The hollow shaft of a router spindle carries the rotor at up to 30,000 rpm and 16.7 Nm, and takes 1,000 N sideways at the nose. 300 a year. All sizes in mm, depths from the nose face.

Inside: HSK-F63 socket for holders to DIN 69893-6, one tool change a minute. Six claws enter folded to 26, open to 31 and push forward with up to 13 kN at 45, on a 30° slope; their stop bush seats at 84. Behind it the 10.2 drawbar stem needs a 10×3 O-ring. The 14.1 drawbar body, tapering from 95.5, reaches 92.5. Disc springs with 28.45 guides push forward with 4.7 kN at 181.5.

Outside: labyrinth ring 7–35; 50-bore bearings 35–47 and 71–83, spacer between; M50×1.5 nut to 97; rotor sleeve 117–331, bored 46, its last 13 bored 45.8, to be freed by oil pressure; 35-bore bearings 358–386; encoder wheel and M35×1.5 nut to 405.

Taper, claws, bearings and rotor must share one axis, so the shaft is one piece: turned, gun-drilled, case-hardened and ground. The hard case is for the taper and the claws' shoulder, which wear at every tool change. The threads stay soft, since a hardened thread is brittle.

The 63 mm nose flange is part of it. Everything outside therefore goes on from the rear, and the seats step down that way: 50.01, 46.04, 45.84 and 35.01 mm. The bearing seats are 0.01 mm over the bearings' bores, so the inner rings stay tight at speed. The two rotor seats are 0.04 mm over the sleeve's bores. As they differ by 0.2 mm, oil pressed in between them pushes the sleeve off to the rear.

The claws pass a 26 mm bore and open in a 33 mm recess with a 30° shoulder. The 28.5 mm spring bore leaves 3.3 mm of wall under the rear bearings, and 2.1 mm at the relief behind the thread. Reliefs at both bearing shoulders and at the rotor's shoulder, at 117, let the grinding wheel run out. Without the one at 117, the fillet that the wheel leaves there would keep the sleeve from seating. That relief is 2 mm wide and 45.4 mm across, which leaves 12 mm of the front rotor seat.

The model, in OpenSCAD:

```openscad
// Shaft, along Y. y counts from the rear end, so the nose face lies at y = 406.

$fn = 96;

eps = 0.01;
TAN30 = tan(30);
EDGE = 0.4;  // chamfer or round on edges that a hand meets

SHAFT_L = 406;
FRONT_BEARING = [50, 72, 12];  // ISO 15 size 71910, fed with oil-air: dm x n is 1.83 million at 30,000 rpm
REAR_BEARING = [35, 62, 14];  // ISO 15 size 7007, greased for life: dm x n is 1.46 million
BEARING_FIT = 0.01;
REAR_SEAT = REAR_BEARING[0] + BEARING_FIT;
FRONT_SEAT = FRONT_BEARING[0] + BEARING_FIT;
REAR_THREAD = [REAR_BEARING[0], 1.5];
NOSE_L = 7;
RING_L = 28;
SPACER_L = 24;
NUT_L = 14;
REAR_SHOULDER = 48;
ROTOR_SHOULDER = 289;
FRONT_SHOULDER = SHAFT_L - NOSE_L;
RING_FACE = FRONT_SHOULDER - RING_L;
NUT_FACE = RING_FACE - 2 * FRONT_BEARING[2] - SPACER_L;

// a stepped fit: oil pressed in between the lands frees the rotor for a change of bearings
SLEEVE_L = 214;
SLEEVE_LAND = 14;
SLEEVE_STEPS = [45.8, 46];
SHRINK = 0.04;
SEAT_START = ROTOR_SHOULDER - SLEEVE_L;
SEAT_STEP = ROTOR_SHOULDER - SLEEVE_LAND;
ROTOR_SEATS = [for (d = SLEEVE_STEPS) d + SHRINK];

NOSE_D = 63;
TAPER_MOUTH = 37.998 + 5 / 10;
SOCKET_L = 25.5;
GRIPPER_D = 26;
GRIPPER_L = 84;
RECESS_D = 33;
RECESS_FROM = 45;
RECESS_TO = 61;
SEAL_D = 15.2;
SEAL_L = 4;
GUIDE_D = 10.6;
GUIDE_TO = 92;
TUNNEL_D = 14.5;
SPRING_BORE = 28.5;
SPRING_FLOOR = 181.5;
TUNNEL_END = SHAFT_L - GUIDE_TO - 1.2;
REAR_ABUTMENT_D = 43;

// profiles: [diameter, y]
SHAFT_OUT = [
    [REAR_THREAD[0] - 2, 0],
    [REAR_SEAT, 1],
    [REAR_SEAT, REAR_SHOULDER],
    [REAR_ABUTMENT_D, REAR_SHOULDER],
    [45.5, REAR_SHOULDER + 3],
    [45.5, SEAT_START - 1],
    [ROTOR_SEATS[0], SEAT_START],
    [ROTOR_SEATS[0], SEAT_STEP - 1],
    [ROTOR_SEATS[1], SEAT_STEP],
    [ROTOR_SEATS[1], ROTOR_SHOULDER],
    [48, ROTOR_SHOULDER],
    [48, NUT_FACE - NUT_L - 1],
    [FRONT_SEAT, NUT_FACE - NUT_L],
    [FRONT_SEAT, FRONT_SHOULDER],
    [NOSE_D, FRONT_SHOULDER],
    [NOSE_D, SHAFT_L - EDGE],
    [NOSE_D - 2 * EDGE, SHAFT_L]
];

// grooves: [y, width, mouth, root]
SHAFT_RELIEFS = [
    [9, 3, REAR_SEAT, 32.7],
    [NUT_FACE - 2, 3, FRONT_SEAT, 47.7]
];
GRINDING_RELIEFS = [
    [REAR_SHOULDER - 2.2, 2.2, REAR_SEAT, 34.4],
    [ROTOR_SHOULDER - 2, 2, ROTOR_SEATS[1], 45.4],  // lets the rotor sleeve seat on its shoulder
    [FRONT_SHOULDER - 2.2, 2.2, FRONT_SEAT, 49.4]
];

NOSE_BORE = [
    [GUIDE_D, SHAFT_L - GRIPPER_L - SEAL_L],
    [SEAL_D, SHAFT_L - GRIPPER_L - SEAL_L],
    [SEAL_D, SHAFT_L - GRIPPER_L],
    [GRIPPER_D, SHAFT_L - GRIPPER_L],
    [GRIPPER_D, SHAFT_L - SOCKET_L],
    [TAPER_MOUTH - SOCKET_L / 10, SHAFT_L - SOCKET_L],
    [TAPER_MOUTH - EDGE / 10, SHAFT_L - EDGE],
    [TAPER_MOUTH + 2 * EDGE, SHAFT_L]
];
SHAFT_BORE = concat([
    [SPRING_BORE, 0],
    [SPRING_BORE, SHAFT_L - SPRING_FLOOR],
    [TUNNEL_D, SHAFT_L - SPRING_FLOOR],
    [TUNNEL_D, TUNNEL_END],
    [GUIDE_D, SHAFT_L - GUIDE_TO]
], NOSE_BORE);
CLAW_RECESS = [
    [GRIPPER_D, SHAFT_L - RECESS_TO],
    [RECESS_D, SHAFT_L - RECESS_TO],
    [RECESS_D, SHAFT_L - RECESS_FROM - (RECESS_D - GRIPPER_D) / 2 * TAN30],
    [GRIPPER_D, SHAFT_L - RECESS_FROM]
];

function reverse(points) = [for (i = [len(points) - 1 : -1 : 0]) points[i]];

// half section between an outside and a bore
module section(outside, bore) {
    polygon([for (p = concat(outside, reverse(bore))) [p[0] / 2, p[1]]]);
}

module bore_out(profile) {
    section(profile, [[0, profile[0][1]], [0, profile[len(profile) - 1][1]]]);
}

module groove(grooves) {
    for (g = grooves)
        translate([g[3] / 2, g[0]])
            square([(g[2] - g[3]) / 2 + eps, g[1]]);
}

rotate([-90, 0, 0])
    rotate_extrude()
        difference() {
            section(SHAFT_OUT, SHAFT_BORE);
            groove(SHAFT_RELIEFS);
            groove(GRINDING_RELIEFS);
            bore_out(CLAW_RECESS);
        }
```
